On the front of a treatment console, a small bracket holds a crosspiece, and a bent rod rises from it for hanging goggles. Design the crosspiece. Datum: its axis, midway between the bracket's arms.

- The arms' inner faces are 76 mm apart. Each arm is 7 mm thick, with a 5.5 mm hole on the axis.
- The bracket's back lies 13 mm behind the axis.
- The rod is 8 mm thick, stands square to the axis, 6 mm to one side of the middle, and needs 13 mm of hold.
- Load: 20 N on the rod's free end, 60 mm along from its root and 30 mm above the axis.
- It is in view, touched by hand and wiped with disinfectant.
- One per console, 150 consoles a year.

A round bar suits a piece that is handled and wiped, and a lathe makes it complete but for one cross hole. I take aluminium 6061-T6, 20 mm in diameter and 76 mm long, which fills the space between the arms and leaves 3 mm to the bracket's back. Both rims have a 1 mm chamfer.

Each end is tapped M5, 11 mm deep, so a screw through each arm clamps the bar endwise. The rod's hole is 8.1 mm, for a bonded joint, and 14 mm deep. That gives the 13 mm of hold and leaves 6 mm of metal behind it; 20 N at 60 mm is only 1.2 N·m there. The end threads stop well short of the cross hole.

Load about the bar's own axis is at most 20 N × 30 mm = 0.6 N·m, which the clamped end faces resist. Black powder coating stands up to wiping. At 0.06 to 0.1 mm a side it would close the rod's hole to under 8 mm and make the bar at least 0.12 mm too long for its space, so all three holes and both end faces are masked.

The model, in CadQuery:

```python
"""Holder bar. Its axis is z, with the origin midway between the arms; the rod's hole opens to +y, which is up on the console."""

import cadquery as cq

PITCH = {3: 0.5, 4: 0.7, 5: 0.8, 6: 1, 8: 1.25, 10: 1.5, 12: 1.75}
HOLDER_BAR_L = 76
HOLDER_BAR_D = 20
HOOK_X = 6
HOOK_D = 8


def tapped(body, face, d, depth):
    """Blind tapped holes: the core hole runs two pitches past the thread."""
    core = round(d - PITCH[d] + 0.001, 1)
    body = body.faces(face).workplane().hole(d, depth)
    return body.faces(face).workplane().hole(core, depth + 2 * PITCH[d])


bar = (
    cq.Workplane("XY")
    .circle(HOLDER_BAR_D / 2)
    .extrude(HOLDER_BAR_L / 2, both=True)
    .faces("<Z or >Z")
    .edges()
    .chamfer(1)
)
bar = tapped(bar, ">Z", 5, 11)
bar = tapped(bar, "<Z", 5, 11)

hook_hole = (
    cq.Workplane("XZ", origin=(0, HOLDER_BAR_D / 2, HOOK_X))
    .circle((HOOK_D + 0.1) / 2)
    .extrude(14)
)

result = bar.cut(hook_hole)
```
